The carrying handle of a pool cleaner is an open trough, and this part closes it from above to make a smooth grip for a wet hand. The trough is moulded in ASA. Its rim is 196 x 61 mm in plan with 18 mm corners and a 2.5 mm wall, and it arches along its length with a radius of 350 mm. The handle stands on two legs 104 mm apart and is lifted with 100 N between them, which the closed section has to share. It lives in sun and chlorinated water.

Lifting bends the handle with 100 x 104/4 = 2,600 N mm at most. An open trough twists and spreads under that; joined all round its rim it becomes a box. I mould the cap in ASA, like a trough that must stand the same sun, and weld it on.

The cap follows the 350 mm arch and rises 6.5 mm above the seam, with a 2.5 mm roof and a 3.5 mm rounding along its upper edges for the palm.

A lip inside the seam reaches 2 mm down into the trough with 0.1 to 0.3 mm of play. It centres the cap for welding and leaves about 2.4 mm of the trough's wall outside it as the joint.

For grip, 161 shallow dimples, 0.6 mm deep, cover the top in 7 rows. They leave 1.9 mm of roof and widen upward, so they leave the mould freely.

CAD program (build123d, mm):

```python
"""Handle cap."""

import math
from build123d import *

wall = 2.5
draft = 1.0
wing_half = 98
wing_chord = 61
wing_corner = 18
wing_arch = 350
wing_over = 6.5
dimple_rows, dimple_columns, dimple_pitch = 7, 23, 8


def tan(angle):
    return math.tan(math.radians(angle))


def rod(d, start, end):
    """A plain cylinder between two points."""
    way = Vector(end) - Vector(start)
    return Solid.make_cylinder(d / 2, way.length, Plane(start, z_dir=way))


def oblong(x0, x1, y0, y1, z, radius=0):
    """A level rectangle with round corners."""
    wire = Wire.make_polygon([(x0, y0, z), (x1, y0, z), (x1, y1, z), (x0, y1, z)])
    return wire.fillet_2d(radius, wire.vertices()) if radius > 0 else wire


def slab(xs, ys, z0, z1, slope=draft, radius=0):
    """A rib, pad or pocket, full size at z0 and narrowing toward z1."""
    (x0, x1), (y0, y1), less = sorted(xs), sorted(ys), abs(z1 - z0) * tan(slope)
    return Solid.make_loft([oblong(x0, x1, y0, y1, z0, radius), oblong(x0 + less, x1 - less, y0 + less, y1 - less, z1, radius and radius - less)], ruled=True)


def wing(rise):
    """The arch of the handle, rise over its seam."""
    return rod(2 * (wing_arch + rise), (0, -60, -wing_arch), (0, 60, -wing_arch)).rotate(Axis((0, 0, -wing_arch), (0, 1, 0)), 37)


def wing_plan(inset, z0, z1, slope):
    return slab((-wing_half + inset, wing_half - inset), (-wing_chord / 2 + inset, wing_chord / 2 - inset), z0, z1, slope, wing_corner - inset)


with BuildPart() as lip:
    add(wing_plan(wall + 0.45, -20, 10, -0.5))
    add(wing_plan(wall + 1.7, -21, 11, 0.5), mode=Mode.SUBTRACT)
    add(wing(wing_over - 1), mode=Mode.INTERSECT)
    add(wing(-2), mode=Mode.SUBTRACT)
with BuildPart() as cap:
    add(wing_plan(0, -20, 10, 0.6))
    add(wing(wing_over), mode=Mode.INTERSECT)
    fillet(cap.faces().filter_by(GeomType.CYLINDER).sort_by(SortBy.AREA)[-1].edges(), 3.5)
    add(wing(0), mode=Mode.SUBTRACT)
    add(wing_plan(wall + 1, -22, 12, 0.5) & wing(wing_over - wall), mode=Mode.SUBTRACT)
    add(lip.part)
    step = math.degrees(dimple_pitch / wing_arch)
    with Locations([Pos(0, 0, -wing_arch) * Rot(0, step * (i - (dimple_columns - 1) / 2), 0) * Pos(0, (j - (dimple_rows - 1) / 2) * 7.5, wing_arch + wing_over - 0.6)
                    for i in range(dimple_columns) for j in range(dimple_rows)]):
        Cone(0.8, 2, 1.2, align=(Align.CENTER, Align.CENTER, Align.MIN), mode=Mode.SUBTRACT)

result = cap.part
```
